On a small racing drone, the lowest circuit board carries the motor currents and stands above the frame on four supports. This is one support. Heights are from the frame's top face, radii from the screw's axis.

- An M3 screw passes up through frame, support and board.
- A steel nut flange, 6.3 mm across and 1.5 mm high, sits on the frame round the screw. Nothing live may touch it.
- The board's underside is held 3.2 mm up by a clamped stack above it.
- A motor wire passes close by, so stay within 4.2 mm radius.
- In hard turns each support carries about 1.5 N, with vibration at 370 Hz. It must not rattle or let the board touch metal.
- The board runs hot, well over 100 °C in bursts.
- Quantity: 6,000 a year.

Heat, insulation and a soft seat together point to silicone, moulded as one round piece.

The ring is a cap. Its skirt, 8 mm outside and 6.3 mm inside, drops over the nut flange and stands on the frame, so the steel is covered all round and the ring centres itself. Inside, it rests on the nut at 1.5 mm. Above the skirt, which ends at 2.1 mm, a boss 6.7 mm across carries the board.

The free height is 3.45 mm for a gap of 3.2 mm. The 0.25 mm of squeeze is taken mostly by the 1.95 mm of rubber over the nut, about 13 %, which keeps the board pressed when it shakes. The bore is 3 mm, the screw's own size, so the ring can't wander. The skirt's 4 mm radius stays 0.2 mm inside the limit set by the wire.

The model, in build123d:

```python
"""Stack ring. Stands on the top plate, caps the press nut and carries the speed controller"""

import math
from build123d import *

PRESS_NUT_D, PRESS_NUT_H = 6.3, 1.5
ESC_GAP, SKIRT_D, SKIRT_H = 3.2, 8, 2.1  # the stack rings cap the press nuts and carry the speed controller
DAMPER_BORE = 3
DAMPER_SQUEEZE = 0.25  # added to the height once, at the top, where the clamped board presses


def outline(corners):
    """A face through corners (x, y) or (x, y, radius)."""
    edges, ends = [], []
    for before, corner, after in zip(corners[-1:] + corners[:-1], corners, corners[1:] + corners[:1]):
        at = Vector(corner[:2])
        if len(corner) < 3:
            ends.append((at, at))
            continue
        back, on = (Vector(before[:2]) - at).normalized(), (Vector(after[:2]) - at).normalized()
        half = math.acos(back.dot(on)) / 2
        run, rise = corner[2] / math.tan(half), corner[2] / math.sin(half) - corner[2]
        ends.append((at + back * run, at + on * run))
        edges.append(Edge.make_three_point_arc(ends[-1][0], at + (back + on).normalized() * rise, ends[-1][1]))
    edges += [Edge.make_line(a[1], b[0]) for a, b in zip(ends, ends[1:] + ends[:1]) if (a[1] - b[0]).length > 1e-5]
    face = Face(Wire.combine(edges)[0])
    return face if face.normal_at().Z > 0 else -face


def half_section(corners):
    """A face of corners (radius, z), to be revolved about z."""
    return Plane.XZ * outline(corners)


bore, nut, skirt, top = DAMPER_BORE / 2, PRESS_NUT_D / 2, SKIRT_D / 2, ESC_GAP + DAMPER_SQUEEZE
with BuildPart() as ring:
    revolve(half_section([(nut, 0), (skirt, 0), (skirt, SKIRT_H, 0.5), (nut + 0.2, SKIRT_H), (nut + 0.2, top, 0.4), (bore, top), (bore, PRESS_NUT_H), (nut, PRESS_NUT_H)]), Axis.Z)

result = ring.part
```
